The foot of a robot's cast base has a round opening, 96 mm across, that this part closes against dust and fingers. Around the opening, on the same axis, the underside has a flat recess 124 mm across and 5 mm deep, with four M4 threads on a 110 mm circle; the foot stands on a flat steel plate, so nothing may reach below the recess. It carries no load in a dry hall, comes off now and then for access, and is needed 500 times a year.

Nothing presses on this cover, so it only has to lie flat, stay inside the recess and cost little. A disc of 1.5 mm 5052-H32 sheet, cut by laser, does that without bending or machining.

The disc is 122 mm across. That leaves 1 mm all round in the 124 mm recess, and a land 13 mm wide round the 96 mm opening. Four 4.5 mm holes on the 110 mm circle take M4 button screws, with 3.75 mm of sheet left outside each hole.

Depth decides the thickness and the type of screw. A button head is 2.2 mm high, so cover and head take 1.5 + 2.2 = 3.7 mm of the 5 mm. The heads end 1.3 mm short of the mounting plate, and the sheet needs no countersinks.

CAD program (FreeCAD, mm):

```python
"""Floor cover."""

from math import cos, radians, sin

import FreeCAD as App
import Part
from FreeCAD import Vector


def polar(r, angle):
    return r * cos(radians(angle)), r * sin(radians(angle))


def ring(pcd, count, start=0):
    return [polar(pcd / 2, start + k * 360 / count) for k in range(count)]


CLEAR = {3: 3.4, 4: 4.5, 5: 5.5, 6: 6.6, 8: 9, 10: 11, 12: 13.5}
EXIT_COVER_D = 122
EXIT_HOLES = ring(110, 4, 45)
COVER_T = 1.5
d = EXIT_COVER_D
holes = EXIT_HOLES

cover = Part.makeCylinder(d / 2, COVER_T)
for x, y in holes:
    cover = cover.cut(Part.makeCylinder(CLEAR[4] / 2, COVER_T + 2, Vector(x, y, -1)))

result = cover
Part.show(result)
```
